- Top of a robot arm's box-shaped base: it holds the reducer that turns the arm. Two arms per machine, 20 pieces a year.
- Datum: the turning axis, and this part's underside.
- Reducer, from below: pilot 63 mm across and 13 high; flange against the underside; four M4 screws on a 71 mm circle, reaching 11 mm past the flange.
- Side walls, 10 thick, centred at y ±68 mm: M4 threads at x ±35, and 4 mm dowels at x ±50 standing 6 mm out.
- End walls, 10 thick, centred at x ±55 mm: one M4 thread each at y 0.
- A disc 104 mm across turns above, its underside 14 mm up.
- Load: 56 N m about the axis and 112 N m of tilt.
- Outdoors, with splashes.

The turning disc leaves 14 mm of height, and the reducer's screws want 11 mm of thread. A 12 mm plate meets both, with 2 mm of running gap. The wall screws are countersunk from above, because two of the heads lie partly under the disc.

Tilt puts 112 / 0.071 = 1.6 kN on one M4 screw, which 11 mm of thread in 6061-T6 holds.

The outline is 120 x 146 mm, flush with the walls. The bore is 63.04 mm with a lead-in, so the pilot sets the axis. Each side wall has one dowel in a 4.02 mm hole and the other in a slot 5 mm long. The hole locates the wall, and the slot squares it while taking up 0.5 mm of error either way.

Bore, holes and slots are all milled from the underside in one clamping, so the walls stand true to the axis. Screw holes follow in a jig, and the plate is tumbled and anodised black.

The model, in FreeCAD:

```python
"""Base top."""

import math
import FreeCAD as App
import Part
from FreeCAD import Vector

Z = Vector(0, 0, 1)
CLEAR = {3: 3.4, 4: 4.5, 5: 5.5, 6: 6.6, 8: 9, 10: 11}  # ISO 273 medium
LEAD_IN = 0.5
PILOT_PLAY = 0.04
PIN_PLAY = 0.02
DOWEL_D, DOWEL_L = 4, 12
DOWEL_SLIP = DOWEL_D + PIN_PLAY
DOWEL_SLOT_L, DOWEL_SLOT_DEPTH = DOWEL_D + 1, DOWEL_L / 2 + 1
BASE_X = 60
BASE_Y = 73
BASE_WALL = 10
BASE_T = 12
BASE_SCREWS = [(x, y) for x in (-35, 35) for y in (-68, 68)] + [(-55, 0), (55, 0)]
WALL_DOWELS = (-50, 50)
BASE_SEATS, BASE_SLOTS = ([(s * x, s * (BASE_Y - BASE_WALL / 2)) for s in (-1, 1)] for x in WALL_DOWELS)  # one of each for a side
REDUCER_PILOT = 63
REDUCER_PCD = 71


def sin(angle):
    return math.sin(math.radians(angle))


def cos(angle):
    return math.cos(math.radians(angle))


def polar(r, angle):
    return r * cos(angle), r * sin(angle)


def circle_of(count, pcd, start=0):
    return [polar(pcd / 2, start + 360 * k / count) for k in range(count)]


def level(points, z):
    return [Vector(x, y, z) for x, y in points]


def holes(shape, points, way, d, depth):
    return shape.cut([Part.makeCylinder(d / 2, depth, p, way) for p in points])


def countersink(shape, points, way, d, mouth):
    return shape.cut([Part.makeCone(mouth / 2, d / 2, (mouth - d) / 2, p, way) for p in points])


def seat(shape, z, way, d, depth):
    """A bore on the z axis with a lead-in."""
    shape = holes(shape, [Vector(0, 0, z)], way, d, depth)
    return countersink(shape, [Vector(0, 0, z)], way, d, d + 2 * LEAD_IN)


def dowel_seats(shape, points, way, depth):
    """The slip holes that go over dowels."""
    shape = holes(shape, points, way, DOWEL_SLIP, depth)
    return countersink(shape, points, way, DOWEL_SLIP, DOWEL_D + 2 * LEAD_IN)


def slot_overall(p, length, width):
    r = width / 2
    a = length / 2 - r
    edges = [
        Part.LineSegment(p + Vector(-a, -r, 0), p + Vector(a, -r, 0)).toShape(),
        Part.Arc(p + Vector(a, -r, 0), p + Vector(a + r, 0, 0), p + Vector(a, r, 0)).toShape(),
        Part.LineSegment(p + Vector(a, r, 0), p + Vector(-a, r, 0)).toShape(),
        Part.Arc(p + Vector(-a, r, 0), p + Vector(-a - r, 0, 0), p + Vector(-a, -r, 0)).toShape(),
    ]
    return Part.Face(Part.Wire(edges))


def dowel_slots(shape, points, z, way):
    """Slots along x for the second dowel of a pair: they clock the piece, and take up the error in the dowels' distance."""
    centres = level(points, z)
    shape = shape.cut([slot_overall(p, DOWEL_SLOT_L, DOWEL_SLIP).extrude(way * DOWEL_SLOT_DEPTH) for p in centres])
    mouths = [
        e for e in shape.Edges
        if abs(e.BoundBox.ZMin - z) < 0.1 and abs(e.BoundBox.ZMax - z) < 0.1
        and any(e.CenterOfMass.distanceToPoint(p) < DOWEL_SLOT_L / 2 + 0.1 for p in centres)
    ]
    return shape.makeChamfer(LEAD_IN, mouths)


def rounded(x0, x1, y0, y1, t, radius):
    box = Part.makeBox(x1 - x0, y1 - y0, t, Vector(x0, y0, 0))
    return box.makeFillet(radius, [e for e in box.Edges if e.BoundBox.ZLength > t / 2])


def sunk_holes(shape, points, way, size, t):
    shape = holes(shape, points, way, CLEAR[size], t)
    return countersink(shape, points, way, CLEAR[size], round(2.24 * size + 0.2, 1))  # ISO 10642 heads


part = rounded(-BASE_X, BASE_X, -BASE_Y, BASE_Y, BASE_T, 2)
part = seat(part, 0, Z, REDUCER_PILOT + PILOT_PLAY, BASE_T)
part = holes(part, level(circle_of(4, REDUCER_PCD), 0), Z, 4, BASE_T)
part = sunk_holes(part, level(BASE_SCREWS, BASE_T), -Z, 4, BASE_T)
part = dowel_seats(part, level(BASE_SEATS, 0), Z, BASE_T)
part = dowel_slots(part, BASE_SLOTS, 0, Z)

result = part
Part.show(result)
```
